- Work table and guard floor of a machine; 2 a year. Datum: left front corner of the outer frame, 980 × 880 mm in plan; x right, y back.
- Rests on an inner frame: rail centres at x 122.5 and 857.5, y 72.5 and 807.5, with M8 slot nuts.
- Must not touch the outer frame: 90 mm corner posts, 45 mm rails between them, and a stay at x 50–92, y 287–295 with a bracket behind it, in the corner with the rail, whose sloping side runs from (87, 303) to (53, 337). No hand may pass the gap.
- Chute opening: x 180–520, y 440–738.
- Cable bushes, 35 mm: (352, 185), (202, 122), (898, 128), (898, 178).
- From below: M6 at x 388.5 and 517.5, y 250 and 330; M8 at (507, 180); M12 at (810, 472.5).
- 200 N in front of the opening may sag it 0.5 mm.
- Mass counts.

The plate must fill the outer frame without touching it. I run it to 5 mm from the rails, step it round the four posts, and notch it round the stay with the same 5 mm, sloping the notch's rear edge to clear the bracket. That keeps shaking out and hands too.

Thickness comes from the sag. Take a strip 300 mm wide over the 690 mm between the rails: at 12 mm, 200 N bends it 200 × 690³ / (48 × 69,000 × 43,200) = 0.46 mm, which passes. At 10 mm it would be 0.8 mm, too much. At 15 mm it would be 0.24 mm, but that stiffness isn't needed and would add 4.6 kg to the plate's 18 kg. I ask the inner frame's designer to set the frame 3 mm higher on its feet than for a 15 mm plate, which keeps the table's top at its height. The M6 and M8 screws from below are to be 20 and 25 mm long; 5 mm more would take them to the very end of their threads. Steel would be stiffer but almost three times as heavy, so it is 6061.

Eight 9 mm holes, two over each rail, hold it down. The fixings from below get plain clearance holes, so the plate needs no threads. Laser cutting gives the outline and the opening in one go, with 5 mm corners outside and 8 mm in the opening. It is anodised.

CAD program (CadQuery, mm):

```python
"""Table plate."""

import cadquery as cq


def square(across, along=None, x=0, y=0):
    return [(x + i * across / 2, y + j * (along or across) / 2) for i in (-1, 1) for j in (-1, 1)]


CLEAR = {3: 3.4, 4: 4.5, 5: 5.5, 6: 6.6, 8: 9, 12: 13.5}
LOW = (True, True, False)
GRID = 45
HALF, POST = GRID / 2, 2 * GRID
WIDTH = 980
DEPTH = 880
SPAN_Y = DEPTH - 2 * POST
PLATE_T = 8
INNER_SPAN = 690
TABLE_T, TABLE_GAP = 12, 5  # the gap parts the table from the outer frame and lets no hand through (ISO 13857)
TRACK_GAP = 12
INFEED = (40, 250, 1200)
OUTFEED = (790, 380, 1162)
BAR_T = 6
TRACK_SIDE = TRACK_GAP / 2 + BAR_T
YOKE_W = 54
SPACER_L = 35
UPRIGHT_Y = YOKE_W / 2 + SPACER_L + HALF
OUTFEED_POST = (810, OUTFEED[1] + UPRIGHT_Y + PLATE_T)
GATE_BLOCK_T = 25
STAY_Y = INFEED[1] + TRACK_SIDE + GATE_BLOCK_T + PLATE_T
STAY_X = (50, 92)
NEST = (300, 290, 1140)
GAUGE_WALL_X = (88.5, 217.5)
GAUGE_WALL_BOLTS = (-40, 40)
GANTRY = (507, 180)
TABLE_WINDOW, TABLE_HOSE_HOLES = (180, 520, 440, 738), [(352, 185), (202, 122)]
TABLE_CABLE_HOLES = [(898, 128), (898, 178)]
TABLE_BUSHES = TABLE_HOSE_HOLES + TABLE_CABLE_HOLES
TABLE_HOLES = square(560, INNER_SPAN + GRID, WIDTH / 2, DEPTH / 2) + square(INNER_SPAN + GRID, 640, WIDTH / 2, DEPTH / 2)


def drill(body, points, d):
    """Holes through the plate from its top face."""
    return body.faces(">Z").workplane(origin=(0, 0, 0)).pushPoints(points).hole(d)


def table_bolts():
    return {6: [(NEST[0] + x, NEST[1] + y) for x in GAUGE_WALL_X for y in GAUGE_WALL_BOLTS], 8: [GANTRY], 12: [OUTFEED_POST]}


x0, x1, y0, y1 = TABLE_WINDOW
edge, notch, front, rear = GRID + TABLE_GAP, STAY_X[1] + TABLE_GAP, STAY_Y - PLATE_T - TABLE_GAP, STAY_Y + TABLE_GAP

middle = cq.Workplane("XY", origin=(WIDTH / 2, DEPTH / 2, 0))
stay_notch = (
    cq.Workplane("XY")
    .polyline([(edge, front), (notch, front), (notch, rear), (edge, rear + notch - edge)])
    .close()
    .extrude(TABLE_T)
)
window = (
    cq.Workplane("XY")
    .box(x1 - x0, y1 - y0, TABLE_T, centered=False)
    .edges("|Z")
    .fillet(8)
    .translate((x0, y0, 0))
)

table = (
    middle.box(INNER_SPAN + 2 * GRID, INNER_SPAN + 2 * GRID, TABLE_T, centered=LOW)
    .union(middle.box(WIDTH - 2 * edge, SPAN_Y - 2 * TABLE_GAP, TABLE_T, centered=LOW))  # out to the side rails, between the posts
    .cut(stay_notch)  # round the track stay and its bracket
    .edges("|Z")
    .fillet(5)
    .cut(window)  # the chute comes up here
)
table = drill(table, TABLE_HOLES, CLEAR[8])
table = drill(table, TABLE_BUSHES, 35)
for m, points in table_bolts().items():
    table = drill(table, points, CLEAR[m])

result = table
```
